On the 12 mm journal of a ball screw, this part clamps two bearing inner rings through a 17 mm collar and passes on up to 1 kN of thrust at 2,400 rpm, without working loose. The journal has an M12 x 1 thread, a coupling hub that turns with it begins 6 mm beyond the collar's face, and a spanner and a hex key reach it from above, through a window 65 mm wide, and from both sides. It is to be locked by bought M3 x 5 set screws with brass tips; 5,000 a year.

Friction alone might not hold the clamp through constant starts and stops, so two set screws press brass tips onto the thread from opposite sides without damaging it. The 22 mm outside diameter leaves a 5 mm wall, exactly the length of the set screws, so nothing sticks out while it spins.

The nut fills the 6 mm between collar and coupling. Less its chamfers, that is about five turns of thread for 1 kN. Two flats 19 mm apart take a spanner through the window. They lie at right angles to the set screws, which can be turned upward for the key.

It is turned from C45. The thread and the bearing face are cut in one chucking, because a nut that bears crooked would bend the journal.

The model, in build123d:

```python
"""Lock nut."""

from build123d import *

EDGE = 0.5
FIXED_BEARING = (12, 28, 8)  # 7001: bore, outside, width
LOCK_D = 22
LOCK_AF = 19
LOCK_T = 6
SET_M = 3
LOW = (Align.CENTER, Align.CENTER, Align.MIN)

with BuildPart() as nut:
    Cylinder(LOCK_D / 2, LOCK_T, align=LOW)
    Hole(FIXED_BEARING[0] / 2)
    chamfer(nut.edges().filter_by(GeomType.CIRCLE), EDGE)
    Box(LOCK_D, LOCK_AF, LOCK_T, align=LOW, mode=Mode.INTERSECT)
    with Locations(Location((0, 0, LOCK_T / 2), (0, 90, 0))):
        Hole(SET_M / 2)

result = nut.part
```
